The dipper of a backhoe is a closed box arm, made as two halves that meet on its middle plane. Design the left half.

Datum: the dipper's pivot on the boom, arm hanging down, "front" being the bucket cylinder's side. Sizes in mm.

- Outer side face: 38 from the middle plane. The head plates lie on it, down to 258 below the pivot.
- Tubes of 44.45 diameter cross the arm and are welded in. The link's is 705 below and 45 to the front; the bucket's is 804 below and 56 to the front.
- Digging load on the whole arm: 8.3 kN across the teeth, 1,189 below the pivot.
- Keep the lower end slim and light.
- The seams must be open to welding from outside.
- 400 a year.

Bending is greatest where the head plates stop: 8.3 kN x 0.931 m = 7.7 kNm. It falls toward the bucket, so the arm can taper.

I fold the half from 4.76 mm S355 as a shallow channel, with a flange down the front and one down the back. Both are 38 mm high, so they meet the other half on the middle plane. The front edge is straight. The back slopes, and the depth goes from 112 mm at the top to 75 mm at the bottom. At the head plates' end the closed box is 103 mm deep, with a section modulus of about 42,900 mm³, the rounded bends allowed for: 180 MPa.

The seats for the cross tubes are 44.75 mm. The link's runs into the start of the rear bend, and would be pulled out of round if it were cut first. The laser therefore cuts only pilots, and both seats are milled after folding. Below the bucket pin the side ends in a rounded nose.

The part in OpenSCAD (millimetres):

```openscad
/*
Left dipper half.

The origin is level with the dipper's pivot, on the outer side face, 38 from the arm's middle plane.
x points to the back, y up the arm and z outward, so the flanges go to -z.
*/

$fn = 96;

T5 = 4.76;
BEND_T5 = 6;
BOSS_D = 44.45;
SEAT_D = BOSS_D + 0.3;
DIPPER_W = 38;
DIPPER_FRONT = -94;
LINK_PIVOT = [-45, -705];
BUCKET_PIVOT = [-56, -804];
DIPPER_REAR = [[-19, -818], [18, -70]];
DIPPER_FACE = [for (i = [1, 0]) [DIPPER_FRONT, DIPPER_REAR[i].y]];
NOSE_R = 16;
eps = 0.1;

// The path, moved t to its left.
function beside(path, t) =
    let (way = path[1] - path[0], left = [-way.y, way.x] / norm(way))
    [for (p = path) p + left * t];

function arc(c, r, from, to, steps = 24) =
    [for (i = [0:steps]) let (a = from + (to - from) * i / steps) c + r * [cos(a), sin(a)]];

// A flange that is bent down from the edge a to b of a plate.
module flange(a, b, t, r, high) {
    way = b - a;
    translate(a)
        rotate([-90, 0, atan2(way.y, way.x) - 90])
            linear_extrude(norm(way))
                polygon(concat(
                    [[-eps, 0]],
                    arc([0, r + t], r + t, -90, 0),
                    [[r + t, high], [r, high]],
                    arc([0, r + t], r, 0, -90),
                    [[-eps, t]]
                ));
}

// the two halves meet in a seam down the front and the back
front = beside(DIPPER_FACE, T5 + BEND_T5);
rear = beside(DIPPER_REAR, T5 + BEND_T5);
nose = [for (x = [-18, 18]) BUCKET_PIVOT + [x, -33]];
top = [DIPPER_FRONT / 2, DIPPER_REAR[1].y + 6];

outline = concat(front, nose, rear, [top]);

module plate() {
    translate([0, 0, -T5])
        linear_extrude(T5)
            // only the corners of the nose are round
            hull() {
                polygon(concat(front, rear, [top]));
                offset(r = NOSE_R) offset(delta = -NOSE_R) polygon(outline);
            }
}

difference() {
    union() {
        plate();
        flange(front[0], front[1], T5, BEND_T5, DIPPER_W);
        flange(rear[0], rear[1], T5, BEND_T5, DIPPER_W);
    }
    for (p = [LINK_PIVOT, BUCKET_PIVOT])
        translate([p.x, p.y, -DIPPER_W - eps])
            cylinder(d = SEAT_D, h = DIPPER_W + 2 * eps);
}
```
